- Purpose: inside a welding carriage's cover, hold the wiring clear of a ram that slides to and fro beneath it.
- Datum: ram centreline (x), rear fixing hole (y), deck top (z).
- Deck threads: M3 at x 33, y 0 and y 38.
- Ram: x -23 to +23, top at z 23, moving along y.
- Position sensor beside it: x -40.5 to -27.5, its moving arm up to z 22.
- Terminal board edge at x -45; the wires come from there.
- Cover: roof underside at z 31.5, side wall at x 39.
- Wiring: one 5 mm cable and two of 2.5 mm, under 1 N in all.
- The carriage works at any attitude.
- 60 a year.

The wiring must cross between a ram top at 23 mm and a roof at 31.5 mm. A 5 mm cable leaves little for the support, so it has to be thin sheet: 1.2 mm 5052, laser-cut and bent to a Z.

The shelf's top lies at 25.5 mm. That leaves 6 mm for the cable and 1.3 mm over the ram. The upright web passes the ram's side with 1.3 mm too, and the foot takes both screws on the side away from the sensor.

The free end reaches to x -43, past the sensor, so no wire can drop over that end on to its arm. It is a long cantilever, but 62 mm wide and stiffened by a lip along its front and rear edges: 1 N at the tip lowers it about 0.2 mm, nearly all of it by the web's bending. That stays well inside the gap, so a second foot is unnecessary.

The lips hold the wiring at any attitude: on a vertical pipe the wires would slide off plain edges along y, on to the ram or the sensor's arm. Both lips stand 5 mm above the shelf's top, from the free end to x 23, level with the ram's side. That leaves 1 mm under the roof, too little for a 2.5 mm cable to pass. They are bent up last, and their bends lie outside the web's width, so they share no metal with the web's bend and need no relief notch.

The part in build123d (millimetres):

```python
"""Cable shelf."""

from functools import cache
from build123d import *

Z = Vector(0, 0, 1)
CUT = Mode.SUBTRACT
CLEAR = {2.5: 2.9, 3: 3.4, 4: 4.5, 5: 5.5, 6: 6.6}
SHELF_X, SHELF_Y, SHELF_T, SHELF_H = (-38, 30.5, 43), (-30, 32), 1.2, 25.5  # its free end, the outside of its web, its toe
SHELF_LIP = (5, 28)  # its height over the shelf's top, and the x where it ends, level with the ram's side
SHELF_SCREWS = [(38, -18), (38, 20)]


def facing(point, out, x=None):
    """A place whose z points out of the work."""
    return Location(Plane(origin=point, z_dir=out, x_dir=x))


def sink_round(points, out, d, depth):
    with Locations(*[facing(p, out) for p in points]):
        Cylinder(d / 2, depth, align=(Align.CENTER, Align.CENTER, Align.MAX), mode=CUT)


def folded(plane, middle, t, length):
    """Sheet of thickness t, folded along a line through its middle; the inside radius is t."""
    with BuildSketch(plane) as section:
        with BuildLine():
            FilletPolyline(*middle, radius=1.5 * t)
        trace(line_width=t)
    extrude(section.sketch, length, dir=plane.z_dir)


def across(y):
    """A sketch plane at y with x to the right and z up; it extrudes toward -y."""
    return Plane.XZ.offset(-y)


def level(points, z):
    return [(x, y, z) for x, y, *_ in points]


@cache
def make_cable_shelf():
    """Carries the harness over the ram. Origin on the deck's top, at x -5 and y 18 from the brief's datum."""
    (end, web, toe), (lip, lip_end), t = SHELF_X, SHELF_LIP, SHELF_T
    with BuildPart() as shelf:
        folded(across(SHELF_Y[1]), [(end, SHELF_H - t / 2), (web - t / 2, SHELF_H - t / 2), (web - t / 2, t / 2), (toe, t / 2)], t, SHELF_Y[1] - SHELF_Y[0])
        for edge, s in zip(SHELF_Y, (-1, 1)):  # the lips keep the wires on; their bends begin at the edges, clear of the web's
            middle = edge + s * 1.5 * t
            folded(Plane.YZ.offset(end), [(edge - s * t, SHELF_H - t / 2), (middle, SHELF_H - t / 2), (middle, SHELF_H + lip)], t, lip_end - end)
        sink_round(level(SHELF_SCREWS, t), Z, CLEAR[3], t)
    return shelf.part


result = make_cable_shelf()
```
